The operator must be able to raise a sewing machine's presser foot by hand, and it must stay up by itself.

Your part turns on a 6 mm shoulder screw on the head's left side, with 2.9 mm of room along it. A wave washer under the screw's head presses on it and brakes it. Datum is that pivot. Straight above it, a flat-bottomed tongue, 6 mm wide, sticks out of the head and moves with the foot. While sewing, its underside bobs between 8.9 and 16 mm above the pivot, 2,200 times a minute, and must not be touched. Raised, it has to be held at about 29 mm, against a spring force of 50 N.

A fixed screw head, 7 mm across, stands 19.8 mm behind the pivot and 23 mm above it; use it as a stop. Thread and cloth are close by. Yearly number: 200.

A round eccentric with a handle does this in one flat piece. The disc has a radius of 18.5 mm, and the pivot is 10.5 mm off its centre. Turned down, its rim is 8 mm above the pivot, 0.9 mm clear of the tongue's lowest point. Turned up, it reaches 29 mm.

It turns 190 degrees, so it stops 10 degrees past the top. The spring then pushes it against the stop, and the foot stays up. One screw head serves both ends: the handle meets it when down, the rim when up. When down, the handle's weight, about 2 N mm, would swing the rim up into the tongue; the wave washer's friction holds it back, so the washer must not be left out.

The torque stays below 50 x 10.5 = 525 N mm. On a 50 mm handle that is about 11 N, plus friction, which is easy for a finger.

The piece is laser-cut from 2.7 mm stainless 304, which fits the room on the screw and needs no paint on a sliding rim. The rim is polished, and the pivot hole is drilled to 6.1 mm.

CAD program (CadQuery, mm):

```python
"""Foot lifter. An eccentric under the bracket's tongue. One screw's head stops its handle when the foot is down, and its rim when the foot is up."""

import math
import cadquery as cq

BOX_T = 2.66
CAP_HEAD = {3: (5.5, 2.5), 4: (7, 3), 5: (8.5, 4), 6: (10, 5), 8: (13, 6), 10: (16, 8)}  # diameter, key
SHAFT_AT = (8, 195)
THROW, FOOT_ROD, BELL_AT, BELL_ARMS, LIFT_LINK = 2.5, 42, (50, 160), (35, 50), 32  # 7 mm hop
PRESSER_V = 27
LINK_PIN = 6
FOOT_LIFT, LIFTER_R, LIFTER_THROW, LIFTER_TURN, LIFTER_HANDLE = 13, 18.5, 10.5, 190, (50, 8)


def polar(radius, angle, centre=(0, 0)):
    return centre[0] + radius * math.cos(math.radians(angle)), centre[1] + radius * math.sin(math.radians(angle))


def heading(a, b):
    return math.degrees(math.atan2(b[1] - a[1], b[0] - a[0]))


def knee(a, first, b, second, side):
    """Where a link from a meets a link from b."""
    span = math.dist(a, b)
    return polar(first, heading(a, b) + side * math.degrees(math.acos((first**2 + span**2 - second**2) / (2 * first * span))), a)


CAM_AT = polar(THROW, 0, SHAFT_AT)
ROD_END = knee(CAM_AT, FOOT_ROD, BELL_AT, BELL_ARMS[0], 1)
BELL_TIP = polar(BELL_ARMS[1], heading(BELL_AT, ROD_END) + 90, BELL_AT)
PRESSER_STUD_AT = (0, BELL_TIP[1] - math.sqrt(LIFT_LINK**2 - BELL_TIP[0] ** 2))
STUD_R = 8
BAR_BRACKET_W = PRESSER_STUD_AT[1] + STUD_R
LIFTER_AT = (PRESSER_V, BAR_BRACKET_W + FOOT_LIFT - LIFTER_R - LIFTER_THROW)
LIFTER_STOP = polar(LIFTER_R + CAP_HEAD[4][0] / 2, 35, polar(LIFTER_THROW, 270 - LIFTER_TURN, LIFTER_AT))

length, width = LIFTER_HANDLE
handle = heading(LIFTER_AT, LIFTER_STOP) - math.degrees(math.asin((width + CAP_HEAD[4][0]) / 2 / math.dist(LIFTER_AT, LIFTER_STOP)))

result = (
    cq.Workplane("XY")
    .moveTo(0, -LIFTER_THROW)
    .circle(LIFTER_R)
    .extrude(BOX_T)
    .union(cq.Workplane("XY").moveTo(*polar(length / 2, handle)).slot2D(length + width, width, handle).extrude(BOX_T))
    .cut(cq.Workplane("XY").circle((LINK_PIN + 0.1) / 2).extrude(BOX_T))
)
```
